This part joins a drone's 40 mm arm tube to its body and lets the arm fold down 90 degrees by hand. Measured from the upright stop face on the body and from the arm's axis, a 6 mm hinge pin lies across the arm 11 mm outboard and 13 mm low, in a fork with a 14 mm gap, 28 mm over its cheeks, whose ends have a 6.5 mm radius; the pin runs in a bush 8 mm outside and 12 mm long, and a locking collar with an M48 x 1.5 thread grips from 19 to 29 mm outboard and slides out along the arm when loose. The rotor lifts up to 182 N at 678 mm from the face, cables need a 22 mm way centred 7 mm above the axis, and 900 are made a year for outdoor use.

Lift turns the arm up about the low pin, so the flat end face must take the moment: 182 N × 667 mm = 121 N m. Borne about 34 mm above the pin, that is 3.6 kN on face and pin.

I turn the part from 6061-T6 bar, because the thread, the tube's bore and the face must be true to one axis. The tongue is then milled 13.6 mm wide, which leaves 0.2 mm a side in the fork, and its lower corner is bevelled so that it can swing.

The head is 48 mm for the collar's thread; behind it the body drops to 44 mm, so the loose collar slides over it. The tube sits 84 mm deep in a 40.1 mm bore. The wall there is just under 2 mm: 182 N × 646 mm on 2,590 mm³ is 45 MPa, well below the alloy's yield.

A 3 mm cross hole 85 mm out takes a pin through the tube. The cable way's mouth is rounded to 1 mm all round, since the leads bend over its bottom when the arm folds. The 3.5 mm step in front of the tongue therefore starts 7 mm below the axis, 3 mm under the way. Started 3 mm below the axis, level with the room for the fork, it would cut 1 mm into the way and leave a sharp edge 9 mm wide, with a thin sharp one on each side, which can cut the leads' insulation. The lip that stays above the step lies higher than the pin, so it moves away from the body's face as the arm folds.

The part in CadQuery (millimetres):

```python
"""Hinge sleeve."""

import cadquery as cq

BOND = 0.1
PIN_D = 3  # DIN 1481 spring pins through the tubes, drawn as fitted
FOLD_X = 11
FOLD_Z = -13
FOLD_BUSH_D = 8
TONGUE_W = 13.6
KNUCKLE_X, KNUCKLE_Z, KNUCKLE_R, TONGUE_X = 19, -3, 3.3, 3.5
STEP_Z = -7  # the step in front of the tongue starts below the cable way and leaves its mouth whole
TONGUE_BEVEL = ((TONGUE_X, -16), (13, -24))
WAY_D, WAY_Z, WAY_EDGE = 22, 7, 1  # cable way
HEAD_HOLLOW_D, HEAD_FLOOR = 37, 23
SLEEVE_D = 44
SLEEVE_L = 116
HEAD_D = 48
HEAD_L = 29
HEAD_CHAMFER, END_CHAMFER = 0.9, 0.5
TUBE_SEAT = 32
SLEEVE_PIN_X = 85
TUBE_D = 40
BORE_R = (TUBE_D + BOND) / 2
SLEEVE_OUTSIDE = [
    (0, HEAD_D / 2),
    (HEAD_L - HEAD_CHAMFER, HEAD_D / 2),
    (HEAD_L, HEAD_D / 2 - HEAD_CHAMFER),
    (HEAD_L, SLEEVE_D / 2),
    (SLEEVE_L - END_CHAMFER, SLEEVE_D / 2),
    (SLEEVE_L, SLEEVE_D / 2 - END_CHAMFER),
]
SLEEVE_BORE = [
    (SLEEVE_L, BORE_R + END_CHAMFER),
    (SLEEVE_L - END_CHAMFER, BORE_R),
    (TUBE_SEAT, BORE_R),
    (TUBE_SEAT, HEAD_HOLLOW_D / 2),
    (HEAD_FLOOR, HEAD_HOLLOW_D / 2),
]

part = (
    cq.Workplane("XY")
    .polyline([(0, 0), *SLEEVE_OUTSIDE, *SLEEVE_BORE, (HEAD_FLOOR, 0)])
    .close()
    .revolve(360, (0, 0, 0), (1, 0, 0))
)

# room for the fork on each side of the tongue
fork_room = (
    cq.Workplane("XY", origin=(0, TONGUE_W / 2, -30))
    .box(KNUCKLE_X, 30 - TONGUE_W / 2, 30 + KNUCKLE_Z, centered=False)
    .edges("|X and >Z and <Y")
    .fillet(KNUCKLE_R)
)
part = part.cut(fork_room).cut(fork_room.mirror("XZ"))

step = cq.Workplane("XY", origin=(0, -30, -30)).box(TONGUE_X, 60, 30 + STEP_Z, centered=False)
bevel = (
    cq.Workplane("XZ")
    .polyline([*TONGUE_BEVEL, (TONGUE_X, -HEAD_D / 2)])
    .close()
    .extrude(TONGUE_W, both=True)
)
part = part.cut(step).cut(bevel)

way = cq.Workplane("YZ", origin=(0, 0, WAY_Z)).circle(WAY_D / 2).extrude(TUBE_SEAT)
part = (
    part.cut(way)
    .faces("<X")
    .edges(cq.selectors.NearestToPointSelector((0, 0, WAY_Z)))
    .fillet(WAY_EDGE)  # the leads bend over this edge
)

fold_bore = cq.Workplane("XZ").center(FOLD_X, FOLD_Z).circle(FOLD_BUSH_D / 2).extrude(TONGUE_W, both=True)
pin_hole = cq.Workplane("XZ").center(SLEEVE_PIN_X, 0).circle(PIN_D / 2).extrude(SLEEVE_D, both=True)
part = part.cut(fold_bore).cut(pin_hole)

result = part
```
